The black rear window of our toy coupe needs a roof frame in body colour. This is the left half, 100,000 a year.

Datum, in mm: x outward from the centre plane, y rearward from 44.6 behind the front axle, z from the ground.

It sits on the window cap. Near the centre the cap's top runs from y 12.4, z 35.8 toward a corner at y 20, z 35.4 and on to y 27.6, z 32.1. The corner is rounded over about 4 each way, which leaves the top at z 35.05 there. At x 16.4 it is about 1 to 2 lower. Its side leans in from x 16.1 at z 28.2 to x 12.2 at z 36.5. There is a slot in the top from y 14.2 to 15.7, reaching x 5.6.

The cabin's rear wall stands just ahead, at y 11.9 at this height. It leans, and lower down it comes further back: y 12.0 at x 13.3, z 34.3. The right half meets yours at the centre. The leg it sits on swings, so nothing may cross the seam. Fingernails will try to lift it.

Two colours side by side could be sprayed, but a separate ABS moulding gives a clean edge without a mask. It is moulded to the cap's own curve, so it lies on it with 0.03 mm for the glue.

The frame stands 1.2 mm above the cap, enough to mould and to read as a roof edge. A bar runs across the front, 3.7 mm wide at the centre and 2.9 mm where it meets the side strip. A side strip runs back to y 24.6.

The front edge follows the cap's, from y 12.5 at the centre to y 13.1 at x 13.2. An edge straight across at y 12.0 to 12.2 would overhang the cap, by 0.2 mm at the centre and 0.9 mm at x 13. The front corner of the strip's turned-down edge would then clear the leaning cabin wall by only about 0.01 mm, so in practice they would touch. As it is, that corner clears the wall by about 1 mm, and the bar clears it by about 0.6 mm at the centre. The edge lies about 0.1 mm behind the cap's, as far as the key can shift in its slot, so the bar doesn't overhang if it is glued a little forward.

Along the outside the strip turns down 0.9 mm over the cap's leaning side. That covers the joint from above and locates the hoop across the car. It does not keep a fingernail out: its lower edge stands 1.1 mm out from the cap's side, and a nail can push up under it. Only the glue resists that.

A key 1.3 mm wide drops into the cap's slot and fixes it lengthwise while the glue sets. The hoop ends 0.15 mm from the centre, so the legs part freely. How well the glue holds is to be tested, also with a nail pushing up under the outer edge.

The part in FreeCAD (millimetres):

```python
"""Hoop left."""

import math
import FreeCAD as App
import Part
from FreeCAD import Vector

SPLIT = 0.15  # half of the centre seam
CAP = [(SPLIT, [(12.4, 35.8), (20, 35.4), (27.6, 32.1)]), (8.3, [(12.7, 35.5), (20, 34.9), (27.3, 31.6)]), (16.4, [(13.1, 34.8), (20, 33.7), (26.8, 30.3)])]
CAP_SIDE = [(16.3, 15), (16.1, 28.2), (12.2, 36.5)]  # (x, z)
HOOP = [(SPLIT, 12.5, 0.7), (16.5, 13.2, 0), (16.5, 24.6, 0), (13.0, 24.6, 0.6), (12.3, 15.9, 0.4), (SPLIT, 16.2, 0.7)]  # plan; its front edge runs just behind the cap's
HOOP_T, HOOP_LIP, HOOP_EDGE, HOOP_KEY = 1.2, 0.9, 0.35, (14.3, 15.6, 5.5)  # its key: y from, y to, x of its outer end


def inset(points, by):
    """The counterclockwise outline with each side moved inward by its own distance."""
    ps = [Vector(u, v, 0) for u, v in points]
    normals = [Vector(0, 0, 1).cross(b - a).normalize() for a, b in zip(ps, ps[1:] + ps[:1])]
    out = []
    for k, p in enumerate(ps):
        a, b = normals[k - 1], normals[k]
        det = a.cross(b).z
        out.append((p.x + (by[k - 1] * b.y - by[k] * a.y) / det, p.y + (by[k] * a.x - by[k - 1] * b.x) / det))
    return out


def outline(corners, radii=None, blends=None):
    """A closed wire whose corners are rounded by radii, or blended over a length each way."""
    edges, ends, n = [], [], len(corners)
    for k, p in enumerate(corners):
        a, b = corners[k - 1] - p, corners[(k + 1) % n] - p
        u, v, half = Vector(a).normalize(), Vector(b).normalize(), a.getAngle(b) / 2
        if radii and radii[k]:
            back = radii[k] / math.tan(half)
            crown = p + (u + v).normalize() * (radii[k] / math.sin(half) - radii[k])
            start, end = p + u * back, p + v * back
            ends.append((start, end, Part.Arc(start, crown, end).toShape()))
        elif blends and blends[k]:
            start, end = p + u * min(blends[k], 0.48 * a.Length), p + v * min(blends[k], 0.48 * b.Length)
            curve = Part.BezierCurve()
            curve.setPoles([start, p, end])
            ends.append((start, end, curve.toShape()))
        else:
            ends.append((p, p, None))
    for (_, end, corner), (start, _, _) in zip(ends, ends[1:] + ends[:1]):
        if corner is not None:
            edges.append(corner)
        if (start - end).Length > 1e-5:
            edges.append(Part.LineSegment(end, start).toShape())
    return Part.Wire(edges)


def over_cap(lift, out):
    """All that lies under the window cap's top raised by lift, and within its side moved out."""
    sections = []
    for x, top in CAP:
        points = [*((y, z + lift) for y, z in top), (top[-1][0], 24), (10, 24), (10, top[0][1] + lift + 0.1)]
        sections.append(outline([Vector(x, y, z) for y, z in points], blends=[0, 4, 0, 0, 0, 0]))
    side = inset([(-3, 15), *CAP_SIDE[:2], (10.6, 40), (-3, 40)], [0, -out, -out, 0, 0])
    within = Part.Face(outline([Vector(x, 32, z) for x, z in side])).extrude(Vector(0, -23, 0))
    return Part.makeLoft(sections, True, False).common(within)


def make_hoop_left():
    y0, y1, long = HOOP_KEY
    plan = outline([Vector(x, y, 28) for x, y, _ in HOOP], radii=[r for _, _, r in HOOP])
    p = over_cap(HOOP_T, HOOP_T - 0.1).common(Part.Face(plan).extrude(Vector(0, 0, 12)))
    top = max(p.Faces, key=lambda f: f.CenterOfMass.z)
    p = p.makeFillet(HOOP_EDGE, [e for e in top.Edges if e.CenterOfMass.x < HOOP[4][0]])
    p = p.cut(over_cap(0.03, 0.03)).cut(over_cap(-HOOP_LIP, 3))
    key = Part.makeBox(long - SPLIT - 0.3, y1 - y0, 36.2 - 34.4, Vector(SPLIT + 0.3, y0, 34.4))
    return p.fuse(key).removeSplitter()


result = make_hoop_left()
Part.show(result)
```
